This is the last pinion of a model servo's gear train, and it drives the output wheel: 33 teeth of module 0.4, shift -0.5, on an axis 9.0 mm away. It turns on a fixed 2.01 mm pin between end faces 6.0 mm apart; from the lower one, the output wheel spans 0.05 to 3.45 mm, and a hardened driving wheel spans 3.7 to 5.8 mm, with a ground recess 5.075 mm across and 1.35 deep in its underside and, above that, a hole for 12 teeth, 4.9 mm over the tips. At stall it passes 0.27 N·m with 106 N at the output teeth, greased; 5,000 are needed a year, and the shop grinds no bore under 3 mm.

Centres of 9.0 mm at module 0.4 make 45 teeth in all, so the pinion has 12, with a shift of +0.5 to match the wheel.

The load is 106 / 3.4 = 31 N per mm of face. That asks for 420 stainless, hobbed and hardened to 52 HRC. Full teeth, 6.0 mm over the tips, run for 3.65 mm and so cover the whole output wheel.

Above them the teeth are ground down to 5.1 mm, 0.025 mm tight in the driving wheel's recess. This fit centres the wheel and carries the torque. Shorter stubs, 4.8 mm across, enter its toothed hole with play and catch the wheel if the press slips.

The wall round the bore is 1.1 mm, thick enough to be reamed straight to 2.02 mm. It is lapped to a gauge after hardening and pressing. A length of 5.9 mm leaves 0.1 mm of float.

CAD program (build123d, mm):

```python
"""Third pinion. Its lower end is z = 0, and stands 0.05 mm above the lower end face when the float is shared equally."""

import functools
import math
from collections import namedtuple
from build123d import *

LEAD_IN = 0.3
PRESSURE_ANGLE, BACKLASH = 20, 0.006  # backlash: taken off each gear's teeth
Gear = namedtuple("Gear", "module teeth shift tip_d backlash", defaults=[BACKLASH])
PINION_2 = Gear(0.3, 11, 0.6, 4.2)
PINION_1 = PINION_2
PINION_3 = Gear(0.4, 12, 0.5, 6.0)
DECK_Z = 20.4
SEAT_Z = DECK_Z + 0.3
PIN_SEAT_D = 2.0
PIN_BORE = PIN_SEAT_D + 0.02
Pinion = namedtuple("Pinion", "gear z length bore seat_d seat_from seat_to hub_d")
HUB_H = 0.15
GEAR_FLOAT = 0.05
THIN_BORE = PIN_BORE + 0.01  # the wheel's press closes a thin pinion by about so much
WHEEL_1_W = 1.0
FIRST = Pinion(PINION_1, SEAT_Z + GEAR_FLOAT, 2.9, THIN_BORE, 3.6, HUB_H, HUB_H + WHEEL_1_W, 2.85)
THIRD = Pinion(PINION_3, FIRST.z + FIRST.length + GEAR_FLOAT, 5.9, PIN_BORE, 5.1, 3.65, 4.85, 4.1)
WHEEL_3_BORE_L = 1.35
STUB_D = 4.8


def polar(radius, degrees):
    return radius * math.cos(math.radians(degrees)), radius * math.sin(math.radians(degrees))


def raised(sketch, z0, z1, mode=Mode.ADD):
    """A plan outline extruded between two heights in the piece being built."""
    extrude(sketch.moved(Location((0, 0, z0))), amount=z1 - z0, dir=(0, 0, 1), mode=mode)


def turned(outline, mode=Mode.ADD):
    """An outline of (diameter, z) points revolved about z in the piece being built."""
    with BuildSketch(Plane.XZ) as section:
        with BuildLine():
            Polyline([(d / 2, z) for d, z in outline], close=True)
        make_face()
    revolve(section.sketch, Axis.Z, mode=mode)


def root_d(gear):
    return gear.module * (gear.teeth - 2.5 + 2 * gear.shift)


@functools.cache
def teeth_plan(gear, root_play=0.0):
    """Involute teeth, the first on +x."""
    angle, pitch = math.radians(PRESSURE_ANGLE), 360 / gear.teeth
    base, root, tip = gear.module * gear.teeth / 2 * math.cos(angle), (root_d(gear) + root_play) / 2, gear.tip_d / 2
    start = max(base, root)

    def half(radius):
        roll = math.acos(base / radius)
        width = math.pi / 2 + 2 * gear.shift * math.tan(angle) - gear.backlash / gear.module
        return math.degrees(width / gear.teeth + math.tan(angle) - angle - math.tan(roll) + roll)

    flank = [(r, half(r)) for r in (start + (tip - start) * (k / 5) ** 2 for k in range(6))]
    foot, land = flank[0][1], flank[-1][1]
    tooth = [Edge.make_spline([Vector(polar(r, side * a)) for r, a in flank], parameters=list(range(len(flank)))) for side in (-1, 1)]
    tooth += [Edge.make_three_point_arc(*[polar(tip, a) for a in (-land, 0, land)]),
              Edge.make_three_point_arc(*[polar(root, a) for a in (foot, pitch / 2, pitch - foot)])]
    if start > root:
        tooth += [Edge.make_line(polar(start, a), polar(root, a)) for a in (-foot, foot)]
    return Face(Wire([edge.rotate(Axis.Z, k * pitch) for k in range(gear.teeth) for edge in tooth]))


def pinion_blank(pinion):
    """(diameter, z) from the seat's end on: a plain thrust face, the lead-in, the wheel's seat and the working teeth."""
    tip, seat, hub, length = pinion.gear.tip_d, pinion.seat_d, pinion.hub_d, pinion.length
    if pinion is THIRD:
        return [(hub, length), (STUB_D, length - LEAD_IN), (STUB_D, WHEEL_3_BORE_L + pinion.seat_from), (seat, pinion.seat_to),
                (seat, pinion.seat_from), (tip, pinion.seat_from), (tip, 0)]
    return [(hub, 0), (seat, LEAD_IN), (seat, pinion.seat_to), (tip, pinion.seat_to), (tip, length - HUB_H), (hub, length - HUB_H), (hub, length)]


pinion = THIRD

blank = pinion_blank(pinion)
with BuildPart() as body:
    turned([(pinion.bore, blank[0][1]), *blank, (pinion.bore, blank[-1][1])])
    raised(teeth_plan(pinion.gear._replace(tip_d=pinion.gear.tip_d + 0.01)), 0, pinion.length, Mode.INTERSECT)

result = body.part
```
